- Label plate on the front of a contactor, where the cabinet builder writes the circuit's name.
- Sits on a flat block of the front cover, 21.6 mm wide. Datum: midway between the block's two holes. The face runs from 5.7 mm above to 3.4 mm below.
- Holes: round, 2.0 mm, at 3.1 mm to each side, through a wall 1.9 mm thick with a hollow behind it.
- Must go on by hand without tools or glue, and stay on when the cover is handled. No other load.
- Indoors, up to 40 °C.
- 300,000 a year.

The plate is 22 x 7.3 mm and 1 mm thick, with softened front edges. It covers the block's full width and its lower edge.

Two pegs hold it. They are 1.6 mm square in 2.0 mm round holes: the diagonal is 2.26 mm, so only the corners crush, by about 0.13 mm each. That gives a grip by hand pressure and is less sensitive to the hole size than a round peg with a press fit. The pegs are 2.4 mm long, pass through the 1.9 mm wall and have 0.3 mm chamfers to find the holes.

PA6 is tough enough for the corners to crush without cracking. The tag is injection moulded and parted at the back of the plate, with no undercuts, so the mould needs no slides.

The part in OpenSCAD (millimetres):

```openscad
// Marker tag.

$fn = 96;

EDGE = 0.4;
SIDES = [1, -1];
MARKER_X = 11;
MARKER_H = 7.3;
MARKER_T = 1;
MARKER_FILLET = 0.25;
PEG_X = 3.1;
PEG_D = 2;
PEG_L = 2.4;
PEG_CHAMFER = 0.3;
eps = 0.01;

// Upright corner post of the plate, rounded over at the top.
module corner() {
    rotate_extrude()
        polygon(concat(
            [[0, 0], [EDGE, 0]],
            [for (a = [0:5:90])
                [EDGE - MARKER_FILLET + MARKER_FILLET * cos(a),
                 MARKER_T - MARKER_FILLET + MARKER_FILLET * sin(a)]],
            [[0, MARKER_T]]
        ));
}

module plate() {
    hull()
        for (x = SIDES, y = SIDES)
            translate([x * (MARKER_X - EDGE), y * (MARKER_H / 2 - EDGE), 0])
                corner();
}

// Square peg below the plate, chamfered around its tip.
module peg() {
    wide = 0.8 * PEG_D;
    tip = wide - 2 * PEG_CHAMFER;
    hull() {
        translate([-wide / 2, -wide / 2, -PEG_L + PEG_CHAMFER])
            cube([wide, wide, PEG_L - PEG_CHAMFER + eps]);
        translate([-tip / 2, -tip / 2, -PEG_L])
            cube([tip, tip, PEG_L]);
    }
}

union() {
    plate();
    for (s = SIDES)  // square pegs, whose corners crush in round holes
        translate([s * PEG_X, 0, 0])
            peg();
}
```
